- Job: seal a service hatch on the underside of a robotic mower against rain and hose jets. The hatch is opened rarely, perhaps once in the mower's life.
- Datum: the centre of the opening. The opening in the flat plastic floor is 62 x 40 mm with 6 mm corners.
- The hatch carries a locating collar, 61 x 39 mm outside, that enters the opening.
- Four screws at ±39 and ±23 mm pull the hatch up. Round stop pads, 10.6 mm across, surround them.
- With the screws tight, the pads hold the sealing faces 2.0 mm apart.
- The screws thread into plastic, so the closing force should stay low.
- Wet grass, mud, frost and summer heat.
- 60,000 a year.

The stops fix the gap at 2 mm, so the uncompressed thickness decides how hard the gasket seals. I take 3 mm closed-cell sponge, which is squeezed by a third. It follows small waves in a moulded floor and loads the screws lightly.

The inner edge repeats the 62 x 40 mm opening. That leaves 0.5 mm around the hatch's collar, which locates the gasket during fitting. The frame is 4 mm wide all round, so it measures 70 x 48 mm outside with 10 mm corners. At the corners it still clears the round screw pads by more than 1 mm.

A flat frame of one thickness needs no mould. It is cut from sheet on a steel-rule die, inner and outer edge in one stroke.

CAD program (build123d, mm):

```python
"""Hatch gasket."""

import math
from build123d import *

def oblong(x, y, length, width, r=0):
    return [(x + i * length / 2, y + k * width / 2, r) for i, k in ((-1, -1), (1, -1), (1, 1), (-1, 1))]


def grown(outline, by):
    """The outline with every side moved outward by that much."""
    corners = [Vector(u, v) for u, v, _ in outline]
    sense = math.copysign(1, sum(a.cross(b).Z for a, b in zip(corners, corners[1:] + corners[:1])))
    result = []
    for k, (p, (_, _, r)) in enumerate(zip(corners, outline)):
        a, b = (p - corners[k - 1]).normalized(), (corners[(k + 1) % len(corners)] - p).normalized()
        q = p + Vector(a.Y + b.Y, -a.X - b.X) * (sense * by / (1 + a.dot(b)))
        result.append((q.X, q.Y, r and max(r + by * math.copysign(1, sense * a.cross(b).Z), 0.4)))
    return result


HATCH_OPENING = oblong(0, 0, 62, 40, 6)
HATCH_GASKET = grown(HATCH_OPENING, 4)
HATCH_FOAM = 3


def ring(outline, z):
    """The outline as a wire at height z: a number, one for each corner, or a function of x and y."""
    heights = [z(u, v) for u, v, _ in outline] if callable(z) else z if isinstance(z, list) else [z] * len(outline)
    corners = [Vector(u, v, h) for (u, v, _), h in zip(outline, heights)]
    turns = []
    for k, (p, (_, _, r)) in enumerate(zip(corners, outline)):
        a, b = (corners[k - 1] - p).normalized(), (corners[(k + 1) % len(corners)] - p).normalized()
        half = math.radians(a.get_angle(b)) / 2
        back, bulge = r / math.tan(half), r / math.sin(half) - r
        turns.append((p + a * back, p + (a + b).normalized() * bulge, p + b * back) if r else (p,))
    edges = []
    for turn, following in zip(turns, turns[1:] + turns[:1]):
        edges += [Edge.make_three_point_arc(*turn)] if len(turn) > 1 else []
        edges.append(Edge.make_line(turn[-1], following[0]))
    return Wire(edges)


def skin(*rings):
    return Solid.make_loft(rings, ruled=True)


def prism(outline, z0, z1, draft=0, at=None):
    """The outline, true at z0 (or at "at"), drawn to z1 and growing that way by the draft."""
    if not draft:
        return Solid.extrude(Face(ring(outline, z0)), (0, 0, z1 - z0))
    rate = math.tan(math.radians(draft)) * math.copysign(1, z1 - z0)
    return skin(*(ring(grown(outline, (z - (z0 if at is None else at)) * rate), z) for z in (z0, z1)))


def cut(shapes):
    add(shapes, mode=Mode.SUBTRACT)


with BuildPart() as gasket:
    add(prism(HATCH_GASKET, 0, HATCH_FOAM))
    cut(prism(HATCH_OPENING, 0, HATCH_FOAM))

result = gasket.part
```
